- Users of a linear axis set home and two limits by sliding slot sensors along it. This part holds one sensor; 9,000 are needed a year.
- Datums: the sensor rail's outer face, measured outward, and the machine plate for heights.
- Sensor rail: its face spans 6.5 to 14.1 up. A slot at 10.3, with a 3.3 mm mouth, holds M3 nuts that slide along the travel. Cap screw heads are 5.5 across.
- Sensor: a fork 13.4 wide with a central 5 mm slot, pointing inward over the rail. Two M3 holes, 19 apart, lie 13.8 behind its tips; the beam is 2.3 behind them.
- Flag on the carriage: 19.3 to 19.8 up, its edge 2.9 inside the datum face. It should pass the beam by 2 mm and touch nothing.
- Height limit: 40 mm above the plate.
- The only load is the sensor's weight and its cable. Indoors, dry.

The sensor's height is set from two sides: the fork must clear the rail's top at 14.1 mm, and the flag must run inside its slot. With the fork's centre at 21 mm, the fork is 0.2 mm above the rail and the flag 0.8 mm above the lower arm. The holes then lie at 11.5 and 30.5 mm. For the flag to pass the beam by 2 mm, they must be 6.6 mm outward.

The shape is an angle: a foot flat on the rail and a web standing across it. At 9,000 a year a blanking die pays, followed by one bend. Stainless 304, 1.2 mm thick, needs no coating.

- **Foot:** 11 mm along the rail and 7.6 high, to bear on the face's full height. One 3.4 mm hole, 7 mm along, keeps the screw head clear of the bend; loosening that screw frees the bracket to slide.
- **Web:** it ends at 34.5 mm, under the limit. Above the foot it starts 2.5 mm out, just past the bend's 2.4 mm outer radius.

CAD program (CadQuery, mm):

```python
"""Sensor bracket. The web lies across the rail: x outward from the sensor rail's face, y up from the base; the foot stands along z."""

import cadquery as cq

BLOCK_W = 23
FLAG_REACH = 11
SENSOR_Y = 18.8
SENSOR_Z = 6.5
SENSOR_W = 7.6
SENSOR_H = 6.6
SLOT_Z, SENSOR_TOP = SENSOR_Z + SENSOR_W / 2, SENSOR_Z + SENSOR_W
HOLDER_T = 1.2
HOLDER_FOOT = 11
HOLDER_SCREW_X = 7
HOLDER_FROM, HOLDER_TO, HOLDER_H = 2.5, 12, 27  # the web, outward from the sensor rail's face, and twice its rise above the fork's centre
FORK_W, FORK_HOLES, FORK_L, FORK_BITE = 13.4, 19, 13.8, 4.3
FORK_Z, FORK_OUT = SENSOR_TOP + 0.2 + FORK_W / 2, BLOCK_W / 2 + FLAG_REACH - FORK_BITE + FORK_L - SENSOR_Y - SENSOR_H
CLEAR = {2: 2.4, 2.5: 2.9, 3: 3.4}

section = (
    cq.Workplane("XZ", origin=(0, SLOT_Z, 0))
    .polyline([(0, 0), (HOLDER_TO, 0), (HOLDER_TO, HOLDER_T), (HOLDER_T, HOLDER_T), (HOLDER_T, HOLDER_FOOT), (0, HOLDER_FOOT)])
    .close()
    .extrude(SENSOR_W / 2, both=True)
    .edges(cq.selectors.NearestToPointSelector((HOLDER_T, SLOT_Z, HOLDER_T)))
    .fillet(HOLDER_T)
    .edges("|Y and <X and <Z")
    .fillet(2 * HOLDER_T)
)

top = FORK_Z + HOLDER_H / 2
web = (
    cq.Workplane("XY")
    .polyline([(HOLDER_FROM, SLOT_Z), (HOLDER_TO, SLOT_Z), (HOLDER_TO, top), (HOLDER_FROM, top)])
    .close()
    .extrude(HOLDER_T)
    .edges("|Z and >Y")
    .fillet(HOLDER_T)
)

bracket = (
    section.union(web)
    .copyWorkplane(cq.Workplane("XY", origin=(FORK_OUT, FORK_Z, HOLDER_T)))
    .rarray(1, FORK_HOLES, 1, 2)
    .hole(CLEAR[3])
    .copyWorkplane(cq.Workplane("YZ", origin=(HOLDER_T, 0, 0)))
    .pushPoints([(SLOT_Z, HOLDER_SCREW_X)])
    .hole(CLEAR[3])
)

result = bracket
```
